A light at the end of each drone arm shows the pilot its heading, and needs a cover that glows, keeps the light's board in place and comes off with a knife blade. Dimensions are from the motor's axis, outward, and from the arm's centre, downward. The pod is 28 mm wide, with its front at 21.3 mm. Recesses 1.3 mm deep in its cheeks run back past the axis between 11 and 18.5 mm down. Each has a pocket, 3.6 x 4.6 mm and 0.7 mm deep, centred 3 mm out and 15 mm down. At the same height, a notch at the recess's inner end, 3 mm high and 1.8 mm deep from the pod's side, lets a blade in under the cover, and the recess's floor is open from 11.5 to 17.6 mm out. The board, 15 x 13 mm, has its outer face at 19.6 mm and its centre 20.3 mm down. The arm's capped end stands at 21 mm, and the turning motor begins 19 mm above the centre. The cover sees sun, dust and vibration; 400 are made a year.

Light must come through the cover itself, so it is sintered in natural, undyed PA12, 1.2 mm thick. No separate lens is needed.

The front wall covers both the arm's end and the pod. Two wings lie in the recesses, flush with the pod's sides, and each has a barb that drops 0.5 mm into its pocket. The barb is ramped on the side that enters first and steep on the other, so the cover pushes on easily and stays on. To take it off, a blade in the pod's notch lifts the wing's end; on the way out the barb drops into the opening in the recess's floor, and with the cover about 13 mm out it catches on the opening's outer edge and must be lifted once more, not pulled. The wing bends over about 17 mm, and the strain is 3 x 1.2 x 0.5 / (2 x 17²) = 0.3%. It is printed upright, so that this bending runs along the layers.

Two small ribs inside end 0.1 mm from the light's board and keep it in its seat without screws.

CAD program (CadQuery, mm):

```python
"""Pod cover. Translucent: the heading light shines through it."""

import cadquery as cq

POD_W, POD_FRONT = 28, 21.3
COVER_FRONT, COVER_T = 22.6, 1.2
COVER_SIDE = ((COVER_FRONT, 12), (20, 12), (20, -9), (-0.5, -11), (-0.5, -18.5), (10.5, -25), (15.5, -41.4), (COVER_FRONT, -39.1))
BARB_X, BARB_Z, BARB_H, BARB_L, BARB_W = 4.5, -15, 0.5, 3, 4
LIGHT_X, LIGHT_W, LIGHT_H, LIGHT_T, LIGHT_Z = 18.6, 15, 13, 1, -20.3

inner = POD_W / 2 - COVER_T

cover = (
    cq.Workplane("XZ")
    .polyline(COVER_SIDE)
    .close()
    .extrude(POD_W / 2, both=True)
    .edges("|Y and <X")
    .fillet(2.5)
    .edges("|Z and >X")
    .fillet(1.5)
)
cover = cover.cut(
    cq.Workplane("XY")
    .box(2 * POD_W, 2 * inner, 4 * POD_W)
    .translate((POD_FRONT + 0.1 - POD_W, 0, 0))
)

barb = (  # barbs with a lead-in
    cq.Workplane("XY", origin=(0, 0, BARB_Z))
    .polyline([
        (BARB_X, inner),
        (BARB_X - BARB_L, inner),
        (BARB_X - 0.6, inner - BARB_H - 0.1),
        (BARB_X, inner - BARB_H - 0.1),
    ])
    .close()
    .extrude(BARB_W / 2, both=True)
)
cover = cover.union(barb).union(barb.mirror("XZ"))

ribs = (  # ribs that keep the light board in its recess
    cq.Workplane("YZ", origin=(LIGHT_X + LIGHT_T + 0.1, 0, LIGHT_Z))
    .pushPoints([(way * (LIGHT_W / 2 - 0.7), 0) for way in (-1, 1)])
    .rect(1, LIGHT_H - 3)
    .extrude(COVER_FRONT - 1 - LIGHT_X - LIGHT_T - 0.1)
)

result = cover.union(ribs)
```
